- Carries one motor of a quadcopter. Owners will break it and must be able to change it.
- Datum: craft centre, u along the arm, v across it toward the craft's waist, in mm. The arm points 53.4° off the craft's long axis.
- Clamped between two plates, 3.5 apart, whose rounded lobes end at u 29.3.
- M2 screws: (24, 0), which the owner removes; (14.0, -2.1), which also holds the electronics and stays in; and one at the centre, shared by all arms.
- Three more arms fill the other quadrants. One part should serve all four.
- Motor axis at u 78: four M2 screws on a 9 circle, at 45° to the arm. Below the motor's face turn a 4 clip and the shaft's end, 1.5 deep. The bell is 18.6 across.
- Thrust 4 N upward; frequent crashes on grass and concrete.
- 24,000 a year, cheap enough to sell as a spare.

One flat profile serves all four corners, because turning it over makes the opposite hand. It is routed from 3.5 mm glass-epoxy sheet, which is cheap, tough and does not conduct.

The free length is 78 - 29.3 = 48.7 mm. A beam 8.4 mm wide then gives 3 x 22,000 x 30 / 48.7³ = 17 N/mm, so thrust bends it 0.24 mm. It breaks at 415 x 17.15 / 48.7 = 146 N at the motor.

The root fills its quadrant, with 0.1 mm to the next arm, so the roots brace each other. The screw that must stay sits in a 2.2 mm slot open toward the craft's centreline. With the outer screw out and the other two slackened, the arm slides off sideways. The root's inner corner is cut away round the centre screw.

At the motor, a 4.8 mm hole clears the turning clip. The tip forks into two prongs. The longer ends 13.4 mm past the motor's axis, 4 mm beyond the bell, so an end-on knock meets laminate before the bell.

The part in FreeCAD (millimetres):

```python
"""Arm. Along x from the craft's centre. The four roots butt against each other; with its short screw out, an arm slides sideways off the slackened stack screw."""

import FreeCAD as App
import Part
from FreeCAD import Vector
from math import cos, radians, sin, tan

ARM_REACH = 78  # centre to motor axis
ARM_ANGLE = 53.4  # off the long axis
ARM_T = 3.5
M2_CLEAR = 2.2
STACK = 10  # half of the 20 x 20 flight stack standard
CLAMP_U = 24  # arm screw, along the arm
LOBE_R = 5.3
ARM_W, ARM_ROOT_GAP, ARM_CENTRE_HOLE = 8.4, 0.1, 4.8
BOLT_CIRCLE = 9


def on_arm(u, v=0):
    """x, y of a point u along an arm and v across it, toward the craft's waist."""
    c, s = cos(radians(ARM_ANGLE)), sin(radians(ARM_ANGLE))
    return u * c - v * s, u * s + v * c


def in_arm(x, y):
    """The reverse of on_arm."""
    c, s = cos(radians(ARM_ANGLE)), sin(radians(ARM_ANGLE))
    return x * c + y * s, y * c - x * s


def flank_at(y, v):
    """The point at that y on a line that runs v beside the arm's axis."""
    return on_arm((y - v * cos(radians(ARM_ANGLE))) / sin(radians(ARM_ANGLE)), v)


def outline(corners):
    """A face through corners (x, y, radius)."""
    points = [Vector(x, y, 0) for x, y, r in corners]
    arcs = []
    for i, (x, y, r) in enumerate(corners):
        p = points[i]
        back = (points[i - 1] - p).normalize()
        ahead = (points[(i + 1) % len(points)] - p).normalize()
        half_angle = back.getAngle(ahead) / 2
        setback = r / tan(half_angle)
        middle = p + (back + ahead).normalize() * (r / sin(half_angle) - r)
        arcs.append((p + back * setback, middle, p + ahead * setback))
    edges = []
    for i, (start, middle, end) in enumerate(arcs):
        edges.append(Part.LineSegment(arcs[i - 1][2], start).toShape())
        edges.append(Part.Arc(start, middle, end).toShape())
    return Part.Face(Part.Wire(edges))


def flipped(corners):
    return [(x, -y, r) for x, y, r in corners]


MOTOR_HOLES = [(BOLT_CIRCLE / 2 * cos(radians(a)), BOLT_CIRCLE / 2 * sin(radians(a))) for a in (45, 135, 225, 315)]
LOBE_TIP = CLAMP_U + LOBE_R
ROOT_HEEL = flank_at(9.3, -LOBE_R)

w, m, gap = ARM_W / 2, ARM_REACH, ARM_ROOT_GAP / 2
waist, half = 14.3, M2_CLEAR / 2
slot = [(STACK + half, gap, 0.5), (STACK + half, STACK + half, 1), (STACK - half, STACK + half, 1), (STACK - half, gap, 0.5)]
root = [(ROOT_HEEL[0], ROOT_HEEL[1], 3), (ROOT_HEEL[0], gap, 0.5), *slot, (2.8, gap, 0.3), (gap, 2.8, 0.3), (gap, waist, 0.3), (*flank_at(waist, LOBE_R), 6.5)]
flank = [(LOBE_TIP, LOBE_R, 10), (35, w, 10), (m - 7.5, w, 4), (m - 3.6, 6.4, 2.6), (m, 4.6, 1.6), (m + 3.4, 6.1, 2.5)]
fork = [(m + 11.5, 5.3, 1.5), (m + 14.3, 2.3, 0.8), (m + 7, 1.4, 1), (m + 7, -1.2, 1), (m + 11.3, -2.9, 0.8), (m + 8.6, -5.7, 1.5)]

arm = outline([(*in_arm(x, y), r) for x, y, r in root] + flank + fork + flipped(flank)[::-1]).extrude(Vector(0, 0, ARM_T))
holes = [Part.makeCylinder(M2_CLEAR / 2, ARM_T + 2, Vector(x, y, -1)) for x, y in [(CLAMP_U, 0)] + [(m + x, y) for x, y in MOTOR_HOLES]]
holes.append(Part.makeCylinder(ARM_CENTRE_HOLE / 2, ARM_T + 2, Vector(m, 0, -1)))  # room for the shaft's clip

result = arm.cut(holes)
Part.show(result)
```
